Datum: the pump column's axis, with z from the bench and y to the rear.
- Houses a seven-head laboratory pump, carries its mechanism and catches its leaks.
- Mechanism, up to 12 kg: hangs by a 150 × 112 mm plate, top face at z 184, with M5 threads at (±38, ±45). A 42 mm column rises from it, with a V-ring, 56 mm across its lip, that seals on a face at z 196.
- Chassis: 248 mm wide, y −199 to 176, floor at z 12. M4 foot screws at (±108, −180) and (±108, 156). Its sockets need an opening at the rear, x ±85, up to z 112.
- Acid drips from the heads' lower ends fall within 91 mm of the axis and must leave through a G1/8 hose elbow, never reaching the electrics.
- The elbow's hose leaves through the right wall at y −120, z 158, in a grommet for a 10 mm hole.
- A grating lies on top at z 196, with M3 screws at (±85, 65) and (±85, 135).
- 230 V inside: a metal housing needs an earth screw, M4 countersunk, at (60, 150) under the grating.
- Sloping front: keypad 108 × 146 mm; display 8 mm deep, holes 94 × 39 mm.
- 40 a year.

This piece is housing, hanger and leak basin at once, and any joint between them could let acid onto the electrics. One A356 sand casting avoids the joints, and 40 a year pay for a pattern but not for a die. Walls are 4 mm. Sides and rear have 1° of draft; below z 95 the front runs back 22 mm, so a core must form it there. The casting is painted, well included, because acid attacks bare A356. Paint insulates, so the inside face round the earth screw, where the earth wire's terminal sits, is masked and stays bare.

The top holds a well 186 mm across, so every drip within 91 mm lands in it. Its floor falls 1° towards the drain boss at the front. A raised hub, bored to 44 mm, lets the column through and keeps the well's liquid out of that hole. What runs down the column would still pass the 1 mm gap, so the column's V-ring sheds it onto the hub.

Four pads under the well carry the mechanism. They are cast with 2.5 mm of stock and milled to z 184, because a raw cast face would tilt the column. Lugs 12 mm wide and 12 mm high reach in from the side walls and take the foot screws. The front recess gives the keypad a flat face, with bosses behind it for the display.

CAD program (build123d, mm):

```python
"""Pump cover."""

import math
from functools import cache
from build123d import *

def corners(width, depth, x=0, y=0):
    return [(x + i * width / 2, y + j * depth / 2) for i in (-1, 1) for j in (-1, 1)]


CLEAR = {3: 3.4, 4: 4.5, 5: 5.5, 6: 6.6}
SUNK_HEAD = 2.24  # ISO 10642 head, in diameters
FOOT_H = 10
DRAIN_D = 9.728
DRAIN_HOLE = 10
COVER_W, COVER_WALL, COVER_EDGE, COVER_LOW, COVER_TOP, COVER_BACK, COVER_DRAFT = 259, 4, 6, 8, 196, 182, 1
NOSE_Y, NOSE_Z, NOSE_RUN, CHIN_Y = -230, 95, 172, -208
COVER_WINDOW, COVER_LUG = (170, 112), (12, 12)
RECESS_W, RECESS_SILL, PANEL_AT, PANEL_SLOPE = 118, 40, (35, -184, 111), 64
KEYPAD_TAIL_Y = -64
PUMP_LCD_Y = 38
PUMP_LCD_HOLES = (94, 39)
PUMP_LCD_BEZEL = (92, 28)
PUMP_LCD_H = 8
PUMP_FEET = corners(216, 336, y=-12)
CHASSIS_T = 2
CHASSIS_BACK = 176
PUMP_FLOOR = FOOT_H + CHASSIS_T
COVER_EARTH = (60, 150)
DECK_SCREWS = corners(170, 70, y=100)
WELL_D, WELL_FLOOR, WELL_FALL, WELL_DRAFT, WELL_EDGE, WELL_HUB_D, WELL_HUB_BORE, WELL_DRAIN, DRAIN_BOSS_D = 186, 191, 1, 5, 2.5, 60, 44, (0, -85), 20
HANGERS = corners(76, 90)
HANGER_D = 16
PAD_STOCK = 2.5
COVER_DRAIN = (-120, 158)  # y and z in the right wall
TOP_PLATE_Z = 174
TOP_PLATE_T = 10
PAD_Z = TOP_PLATE_Z + TOP_PLATE_T
PANEL = Plane(origin=PANEL_AT, x_dir=(1, 0, 0), z_dir=(0, -math.sin(math.radians(PANEL_SLOPE)), math.cos(math.radians(PANEL_SLOPE))))
COVER_OUTLET = Pos(COVER_W / 2 - math.tan(math.radians(COVER_DRAFT)) * (COVER_DRAIN[1] - COVER_LOW), *COVER_DRAIN) * Rot(0, 90 - COVER_DRAFT, 0)
UP = (Align.CENTER, Align.CENTER, Align.MIN)
DOWN = (Align.CENTER, Align.CENTER, Align.MAX)


def block(xs, ys, zs, mode=Mode.ADD):
    with Locations((sum(xs) / 2, sum(ys) / 2, sum(zs) / 2)):
        Box(abs(xs[1] - xs[0]), abs(ys[1] - ys[0]), abs(zs[1] - zs[0]), mode=mode)


def boss(d, z0, z1, mode=Mode.ADD):
    with Locations((0, 0, (z0 + z1) / 2)):
        Cylinder(d / 2, abs(z1 - z0), mode=mode)


def bore(d, depth):
    Cylinder(d / 2, depth, align=DOWN, mode=Mode.SUBTRACT)


def sunk(d, depth):
    """Clearance hole for an ISO 10642 screw."""
    bore(CLEAR[d], depth)
    Cone(CLEAR[d] / 2, SUNK_HEAD * d / 2, (SUNK_HEAD * d - CLEAR[d]) / 2, align=DOWN, mode=Mode.SUBTRACT)


def drafted(d, high, mode=Mode.ADD):
    """A cast round, d across at its foot: added, it widens upward; taken away, it narrows."""
    grow = high * math.tan(math.radians(WELL_DRAFT))
    Cone(d / 2, d / 2 + (grow if mode == Mode.ADD else -grow), high, align=UP, mode=mode)


def well_body(wall):
    """The room of the leak well, or with a wall the metal round it. It falls to its drain; blocked, it spills over the nose, below hub and bosses."""
    high = 3 * COVER_WALL
    with BuildPart(mode=Mode.PRIVATE) as well:
        with Locations(Pos(0, 0, WELL_FLOOR - wall) * Rot(WELL_FALL, 0, 0)):
            drafted(WELL_D + 2 * wall, high)
            if not wall:
                drafted(WELL_HUB_D, high, mode=Mode.SUBTRACT)
                with Locations(*HANGERS):
                    drafted(HANGER_D, high, mode=Mode.SUBTRACT)
        fillet(well.faces().filter_by(GeomType.PLANE).sort_by(Axis.Z)[0].edges(), WELL_EDGE + wall / 2)
    return well.part


def cover_body(inset):
    """The cover's outside, or with an inset the room within it."""
    low, top, nose, lean = COVER_LOW - inset, COVER_TOP - inset, NOSE_Y + inset, math.tan(math.radians(COVER_DRAFT))
    back, side = (lambda z: COVER_BACK - inset + lean * (COVER_TOP - z)), (lambda z: COVER_W / 2 - inset - lean * (z - COVER_LOW))
    with BuildPart() as body:
        with BuildSketch(Plane.YZ):
            with BuildLine():
                TangentArc((nose, NOSE_Z), (CHIN_Y + 1.6 * inset, low), tangent=(0, -1))
                Polyline((CHIN_Y + 1.6 * inset, low), (back(low), low), (back(top), top), (NOSE_Y + NOSE_RUN, top))
                EllipticalCenterArc((NOSE_Y + NOSE_RUN, NOSE_Z), NOSE_RUN - inset, top - NOSE_Z, start_angle=90, arc_size=90)
            make_face()
        extrude(amount=COVER_W, both=True)
        with BuildSketch(Plane.XZ):
            Polygon((-side(0), 0), (side(0), 0), (side(top + 1), top + 1), (-side(top + 1), top + 1), align=None)
        extrude(amount=COVER_W, both=True, mode=Mode.INTERSECT)
        fillet([e for e in body.edges() if e.center().Z > low + 1 and (abs(e.center().X) > 1 or e.center().Y > 0)], COVER_EDGE - inset)
        sill = (RECESS_SILL - inset - PANEL_AT[2] + inset * PANEL.z_dir.Z) / PANEL.y_dir.Z
        foot, crown = (PANEL.from_local_coords((0, v, -inset)) for v in (sill, 120))
        wide = lambda z: RECESS_W / 2 + inset + 1.5 * lean * (z - PANEL_AT[2])
        rim = lambda p: [(PANEL_AT[0] + s * wide(p.Z), y, p.Z) for s, y in ((-1, p.Y), (1, p.Y), (1, NOSE_Y - 10), (-1, NOSE_Y - 10))]
        loft([Face(Wire.make_polygon(rim(p))) for p in (foot, crown)], ruled=True, mode=Mode.SUBTRACT)
        add(well_body(inset), mode=Mode.SUBTRACT)
    return body.part


@cache
def make_pump_cover(machined=True):
    wide, high = COVER_LUG
    with BuildPart() as cover:
        add(cover_body(0))
        add(cover_body(COVER_WALL), mode=Mode.SUBTRACT)
        for x, y in PUMP_FEET:
            block((x - math.copysign(wide / 2, x), math.copysign(COVER_W / 2 - 2, x)), (y - wide / 2, y + wide / 2), (PUMP_FLOOR, PUMP_FLOOR + high))
        with Locations(PANEL.location * Pos(0, PUMP_LCD_Y)):
            with Locations(*corners(*PUMP_LCD_HOLES)):
                boss(7, -1, -PUMP_LCD_H)
            Box(PUMP_LCD_BEZEL[0] + 2, PUMP_LCD_BEZEL[1] + 2, PUMP_LCD_H, align=DOWN, mode=Mode.SUBTRACT)
        with Locations(PANEL.location * Pos(0, KEYPAD_TAIL_Y)):
            Box(26, 10, COVER_WALL + 1, align=DOWN, mode=Mode.SUBTRACT)
        block((-COVER_WINDOW[0] / 2, COVER_WINDOW[0] / 2), (CHASSIS_BACK, COVER_BACK + 10), (0, COVER_WINDOW[1]), Mode.SUBTRACT)
        for spots, d in ((HANGERS, HANGER_D), ([WELL_DRAIN], DRAIN_BOSS_D)):  # pads for the top plate and the drain
            with Locations(*[(x, y, PAD_Z - PAD_STOCK) for x, y in spots]):
                drafted(d, PAD_STOCK + COVER_WALL + 0.5)
        if machined:
            boss(WELL_HUB_BORE, PAD_Z, COVER_TOP, Mode.SUBTRACT)
            boss(WELL_D + DRAIN_BOSS_D, PAD_Z - PAD_STOCK, PAD_Z, Mode.SUBTRACT)
            with Locations(*[(x, y, COVER_TOP) for x, y in HANGERS]):
                sunk(5, COVER_TOP - PAD_Z)
            with Locations((*WELL_DRAIN, WELL_FLOOR)):
                bore(DRAIN_D, WELL_FLOOR - PAD_Z)
            with Locations(COVER_OUTLET * Pos(0, 0, 1)):
                bore(DRAIN_HOLE, COVER_WALL + 2)
            with Locations(*[Pos(x, y, PUMP_FLOOR + high) for x, y in PUMP_FEET]):
                bore(4, high)
            with Locations(*[Pos(x, y, COVER_TOP) for x, y in DECK_SCREWS]):
                bore(3, COVER_WALL)
            with Locations(Pos(*COVER_EARTH, COVER_TOP)):
                sunk(4, COVER_WALL)
            with Locations(*[PANEL.location * Pos(x, y) for x, y in corners(*PUMP_LCD_HOLES, y=PUMP_LCD_Y)]):
                bore(3, PUMP_LCD_H)
    return cover.part


result = make_pump_cover()
```
